- Holds the hinge-side blade guide of a band saw whose bow leans 45° while the blade stands upright.
- Bow: flat-bottomed channel 38.2 mm wide and 2.5 deep, with an M10 thread on its centre line. That thread and the channel's floor are the datum; "ahead" is toward the cut.
- Guide head: bolts by one M8 screw to an upright face 59 mm ahead, square to the channel. The screw lies 12.1 mm to the side away from the band, and 8.9 mm beyond the floor's plane, on the bow's side.
- Room: the bow's wall fills that side of the plane up to 44 mm ahead.
- Load: 250 N of feed force on the guide's back roller, 79 mm ahead, pulling away from the floor at 45°.
- Coolant and chips. One per saw, 1,500 saws a year.

The guide's screw lies on the far side of the channel's floor, where the bow's own wall is in the way. The bar therefore runs flat along the channel and rises into a boss only beyond that wall. The boss is 12 mm thick, which leaves about 3 mm to the wall and gives the M8 its thread.

Bar and boss are one iron sand casting; a plate would need a block welded on and squared. The boss's face and the tongue are milled.

The tongue is 38 mm wide and 3 high. It seats on the channel's floor and keeps the bar in line, so one M10 bolt is enough. That bolt passes through an 11 mm slot.

The feed force bends the bar most at the bolt, where the slot weakens it. Counting only the tongue's width less the slot, 250 N × 0.71 × 79 mm / (27 × 12²/6 mm³) gives 22 MPa, which is modest for cast iron at 12 mm thickness.

The model, in FreeCAD:

```python
"""Fixed bar.

The bow's M10 thread stands at x = 212, y = 19, and the channel's floor lies at z = -40 with the bow above it.
x runs ahead, toward the cut, and y away from the band.
"""

import math
import FreeCAD as App
import Part
from FreeCAD import Vector

SIDES = (-1, 1)
DRAFT = 1
ROOT_R = 3
STOCK = 2.5


def about(size, middle=0):
    return middle - size / 2, middle + size / 2


CLEAR = {3: 3.4, 4: 4.5, 5: 5.5, 6: 6.6, 8: 9, 10: 11, 12: 12.5, 16: 16.5}
LEAN = 45
PLUMB = App.Rotation(Vector(1, 0, 0), -90 - LEAN)
GUIDE_X = (314, 603)
HEAD_EAR = (29, 43)
HEAD_BOLT_Z = 44
BAR_Y, BAR_W, BAR_Z, BAR_BOSS_T, BAR_PARTING, TONGUE_W, TONGUE_H = 19, 44, (-52, -40), 12, -42, 38, 3
FIXED_BAR_BOLT_X = 212
FIXED_BAR = (GUIDE_X[0] - HEAD_EAR[1], -1, 118, (FIXED_BAR_BOLT_X - 38, FIXED_BAR_BOLT_X + 32))  # face, way, length, slot


def outline(corners):
    """A wire through corners (point, radius), rounded where the radius is not 0."""
    points = [point for point, radius in corners]
    bends = []
    for i, (point, radius) in enumerate(corners):
        if not radius:
            bends.append((point,))
            continue
        back = (points[i - 1] - point).normalize()
        ahead = (points[(i + 1) % len(points)] - point).normalize()
        half = back.getAngle(ahead) / 2
        reach = radius / math.tan(half)
        middle = (back + ahead).normalize() * (radius / math.sin(half) - radius)
        bends.append((point + back * reach, point + middle, point + ahead * reach))
    edges = []
    for i, bend in enumerate(bends):
        edges.append(Part.LineSegment(bends[i - 1][-1], bend[0]).toShape())
        if len(bend) == 3:
            edges.append(Part.Arc(*bend).toShape())
    return Part.Wire(edges)


def oblong(x, y, z, radius):
    return outline([(Vector(x[0], y[0], z), radius), (Vector(x[1], y[0], z), radius),
                    (Vector(x[1], y[1], z), radius), (Vector(x[0], y[1], z), radius)])


def slot(x, y, width, z):
    """An upright slot between the end centres x, over the heights z."""
    (x0, x1), r = sorted(x), width / 2
    wire = Part.Wire([
        Part.LineSegment(Vector(x0, y - r, z[0]), Vector(x1, y - r, z[0])).toShape(),
        Part.Arc(Vector(x1, y - r, z[0]), Vector(x1 + r, y, z[0]), Vector(x1, y + r, z[0])).toShape(),
        Part.LineSegment(Vector(x1, y + r, z[0]), Vector(x0, y + r, z[0])).toShape(),
        Part.Arc(Vector(x0, y + r, z[0]), Vector(x0 - r, y, z[0]), Vector(x0, y - r, z[0])).toShape(),
    ])
    return Part.Face(wire).extrude(Vector(0, 0, z[1] - z[0]))


def drafted(x, y, radius, start, end):
    """A cast prism that narrows from the height start toward end."""
    inset = abs(end - start) * math.tan(math.radians(DRAFT))
    foot = oblong(x, y, start, radius)
    tip = oblong((x[0] + inset, x[1] - inset), (y[0] + inset, y[1] - inset), end, radius - inset)
    return Part.makeLoft([foot, tip], True, True)


def parted(x, y, radius, span, parting):
    """A cast prism that narrows both ways from the parting."""
    lower, upper = [drafted(x, y, radius, parting, end) for end in span]
    return lower.fuse(upper).removeSplitter()


def block(x, y, z):
    x = sorted(x)
    return Part.makeBox(x[1] - x[0], y[1] - y[0], z[1] - z[0], Vector(x[0], y[0], z[0]))


def bar_casting(face, way, length):
    """A bar that runs from face along way, with the boss that takes a guide head."""
    bolt, (near, far), start = PLUMB.multVec(Vector(0, 0, HEAD_BOLT_Z)), about(BAR_W, BAR_Y), face - way * STOCK
    boss, end, reach = face + way * BAR_BOSS_T, face + way * length, bolt.y + 19
    bar = parted(sorted((start, boss)), (near, reach), 2, (BAR_Z[0], bolt.z + 19), BAR_PARTING)

    x0, x1 = about(60, face)
    profile = outline([
        (Vector(x0, near - 2, BAR_Z[0]), 0),
        (Vector(x0, reach + 1, BAR_Z[0]), 9),
        (Vector(x0, reach + 1, bolt.z + 18), 16),
        (Vector(x0, bolt.y - 14, bolt.z + 18), 14),
        (Vector(x0, near - 2, BAR_Z[1] + 1), 0),
    ])
    bar = bar.common(Part.Face(profile).extrude(Vector(x1 - x0, 0, 0)))

    beam = parted(sorted((face + way * ROOT_R, end)), (near, far), 4, (BAR_Z[0], BAR_Z[1] + STOCK), BAR_PARTING)
    bar = bar.fuse(beam).removeSplitter()

    root = BAR_Z[1] + STOCK
    y0, y1 = near + 7, far - 0.5
    profile = outline([
        (Vector(face, y0, root - 1), 0),
        (Vector(boss + way * 5, y0, root - 1), 0),
        (Vector(boss + way * 5, y0, root), 0),
        (Vector(boss - way * 0.1, y0, root), 2),
        (Vector(boss - way * 0.3, y0, root + 4), 0),
        (Vector(face, y0, root + 4), 0),
    ])
    return bar.fuse(Part.Face(profile).extrude(Vector(0, y1 - y0, 0))).removeSplitter()


def guide_bar(face, way, length, slotted):
    run = (face + way * (BAR_BOSS_T + 2), face + way * (length + 1))
    width = about(2 * BAR_W, BAR_Y)
    bar = bar_casting(face, way, length)
    bar = bar.cut(block((face, face - way * 10), width, (BAR_Z[0] - 1, 0)))
    bar = bar.cut(block(run, width, (BAR_Z[1], 0)))
    for b in SIDES:  # the tongue runs in the bow's channel
        bar = bar.cut(slot([x + way * 6 for x in run], BAR_Y + b * (TONGUE_W / 2 + 6), 12, (BAR_Z[1] - TONGUE_H, 0)))
    bar = bar.cut(slot(slotted, BAR_Y, CLEAR[10], BAR_Z))
    bolt = PLUMB.multVec(Vector(face, 0, HEAD_BOLT_Z))
    bar = bar.cut(Part.makeCylinder(8 / 2, BAR_BOSS_T, bolt, Vector(way, 0, 0)))
    return bar.removeSplitter()


result = guide_bar(*FIXED_BAR)
Part.show(result)
```
